With one finger, a driver swings this piece 27.7° to either side of its middle to lock or free the dial of a parking disc clock. It turns on a 4.4 mm boss with a shoulder 0.2 mm above the floor. The dial, 72 mm across with 72 notches 1.5 mm deep, has its axis 42.5 mm above the pivot and lies 0.6 to 1.7 mm over the floor; at the left stop a notch must be held against 0.1 N. A fixed track of 27.8 mm radius about the pivot, centred 58° below the right-hand horizontal, has inward crests of 1.5 mm at 25.5° clockwise and 1.2 mm at 23.2° anticlockwise. Stop walls stand 8.2 mm either side of the centre line, 11 to 17 mm below the pivot. Covers leave 2.5 mm of height, 4 mm near the boss, and an opening between the walls for the finger. Clicks take 1 to 6 N; a stop must bear 50 N. 100,000 a year, up to 70 °C.

Pivot, pawl and click spring can be one acetal moulding, since acetal slides and springs well. The underside is flat and both springs lie in the parting plane.

A tip 3.4 mm wide, 14 mm from the pivot, meets the walls at 27.7°. The handle is 3.5 mm high there, and the knob stands on it to 7 mm. With 50 N at its top, the root sees 175 N mm over 3.9 mm³, or 45 MPa, against about 65 for acetal at room temperature; the hot case is to be tested.

The pawl sits 30° round the dial from the pivot's side, where the lever moves it almost along the dial's radius. Its point reaches past the notch's floor, so the arm, 1 mm thick and 2 high, stays slightly bent and takes up play. If the pawl lands on a tooth, the arm gives.

On the right, a stiff 5 mm spoke carries a curved spring, 2.2 mm thick at 25 mm radius, with a 1.6 mm round nose that rides on the track. The bore is 4.6 mm, for 0.2 mm of play.

The model, in FreeCAD:

```python
"""Lever, in the middle of its swing. The origin is on the pivot's axis at the underside, 0.2 mm above the floor."""

from math import asin, cos, degrees, radians, sin, tan

import FreeCAD as App
import Part
from FreeCAD import Vector

RIM_EDGE_R = 0.5
RECESS_W = 16.4
PLAY = 0.2  # running fits, on the diameter
SCREW_R = 42.5  # from the dial's axis
BOSS_D = 4.4
DIAL_D = 72
POINT_R = 0.25
LEVER_T = 2
HANDLE_L, HANDLE_W, HANDLE_T, TIP_D, KNOB_D, KNOB_H = 14, 5, 3.5, 3.4, 3, 7
SWING = degrees(asin((RECESS_W - TIP_D) / 2 / HANDLE_L))  # to each side, until the tip meets the recess
EYE_D = 7.6
PAWL_ANGLE = 240  # about the dial's axis, at the left stop
PAWL_W, PAWL_BACK, PAWL_FLANK = 2, 3, 40
PAWL_IN, ARM_T = 2, 1  # the pawl reaches past a notch's floor, and its thin arm gives
SPOKE_ANGLE, SPOKE_W = -9, 5
SPRING_R = 25
SPRING_T = 2.2
NOSE_ANGLE = -58
SPRING_END = -61
NOSE_R, NOSE_D = 27, 1.6

Z = Vector(0, 0, 1)


def polar(radius, angle):
    return Vector(radius * cos(radians(angle)), radius * sin(radians(angle)), 0)


def pawl_place(back):
    """Back from where the pawl meets the dial's rim at the left stop, with the lever swung to the middle; +x points away from the dial."""
    return (
        App.Placement(Vector(), App.Rotation(Z, SWING))
        * App.Placement(Vector(0, SCREW_R, 0), App.Rotation(Z, PAWL_ANGLE))
        * App.Placement(Vector(DIAL_D / 2 + back, 0, 0), App.Rotation())
    )


def corners(body, point, count):
    """The upright edges nearest to a point."""
    upright = [e for e in body.Edges if e.BoundBox.ZLength > LEVER_T / 2]
    return sorted(upright, key=lambda e: (e.CenterOfMass - point).Length)[:count]


def slot(start, end, width):
    """A bar with round ends, centred on two points."""
    along = (end - start) * (width / 2 / (end - start).Length)
    side = Vector(-along.y, along.x, 0)
    outline = Part.Wire([
        Part.LineSegment(start - side, end - side).toShape(),
        Part.Arc(end - side, end + along, end + side).toShape(),
        Part.LineSegment(end + side, start + side).toShape(),
        Part.Arc(start + side, start - along, start - side).toShape(),
    ])
    return Part.Face(outline).extrude(Z * LEVER_T)


elbow = pawl_place(PAWL_BACK).Base
shoulder = PAWL_W / 2 / tan(radians(PAWL_FLANK)) - PAWL_IN

# Detent spring on its spoke
spoke = Part.makeBox(2 * SPRING_R, SPOKE_W, LEVER_T, Vector(0, -SPOKE_W / 2, 0)).rotated(Vector(), Z, SPOKE_ANGLE)
sector = Part.makePolygon([
    Vector(),
    polar(2 * SPRING_R, SPRING_END),
    polar(2 * SPRING_R, SPOKE_ANGLE),
    Vector(),
])
spring = (
    Part.Face(sector)
    .extrude(Z * LEVER_T)
    .cut(Part.makeCylinder(SPRING_R - SPRING_T / 2, LEVER_T))
    .fuse(spoke)
    .common(Part.makeCylinder(SPRING_R + SPRING_T / 2, LEVER_T))
    .removeSplitter()
)
spring = spring.makeFillet(SPRING_T / 2, corners(spring, polar(SPRING_R, SPOKE_ANGLE), 2))
spring = spring.makeFillet(SPRING_T / 4, corners(spring, polar(SPRING_R, SPRING_END), 2))
nose = slot(polar(SPRING_R, NOSE_ANGLE), polar(NOSE_R, NOSE_ANGLE), NOSE_D)

# Pawl on its spring arm
eye = Part.makeCylinder(EYE_D / 2, LEVER_T)
arm = slot(Vector(), elbow, ARM_T)
pawl = Part.Face(Part.makePolygon([
    Vector(-PAWL_IN, 0, 0),
    Vector(shoulder, -PAWL_W / 2, 0),
    Vector(PAWL_BACK + ARM_T, -PAWL_W / 2, 0),
    Vector(PAWL_BACK + ARM_T, PAWL_W / 2, 0),
    Vector(shoulder, PAWL_W / 2, 0),
    Vector(-PAWL_IN, 0, 0),
])).extrude(Z * LEVER_T)
pawl.Placement = pawl_place(0)
pawl = pawl.makeFillet(POINT_R, corners(pawl, pawl_place(-PAWL_IN).Base, 1))
lever = spring.fuse(nose).fuse(eye).fuse(arm).fuse(pawl).removeSplitter()
lever = lever.makeFillet(ARM_T / 2, corners(lever, elbow * (EYE_D / 2 / elbow.Length), 2))

# Handle, high enough to meet the edge of the cover's opening at each stop
tip_right = Vector(TIP_D / 2, -HANDLE_L, 0)
tip_left = Vector(-TIP_D / 2, -HANDLE_L, 0)
sides = Part.makePolygon([tip_right, Vector(HANDLE_W / 2, 0, 0), Vector(-HANDLE_W / 2, 0, 0), tip_left])
tip = Part.Arc(tip_left, Vector(0, -HANDLE_L - TIP_D / 2, 0), tip_right).toShape()
handle = Part.Face(Part.Wire(sides.Edges + [tip])).extrude(Z * HANDLE_T)
knob = Part.makeCone(TIP_D / 2, KNOB_D / 2, KNOB_H - HANDLE_T, Vector(0, -HANDLE_L, HANDLE_T))
knob = knob.makeFillet(RIM_EDGE_R, [e for e in knob.Edges if e.CenterOfMass.z > KNOB_H - 0.01])
lever = (
    lever.fuse(handle)
    .fuse(Part.makeCylinder(EYE_D / 2, HANDLE_T))
    .cut(Part.makeCylinder((BOSS_D + PLAY) / 2, HANDLE_T))
    .fuse(knob)
    .removeSplitter()
)

result = lever
Part.show(result)
```
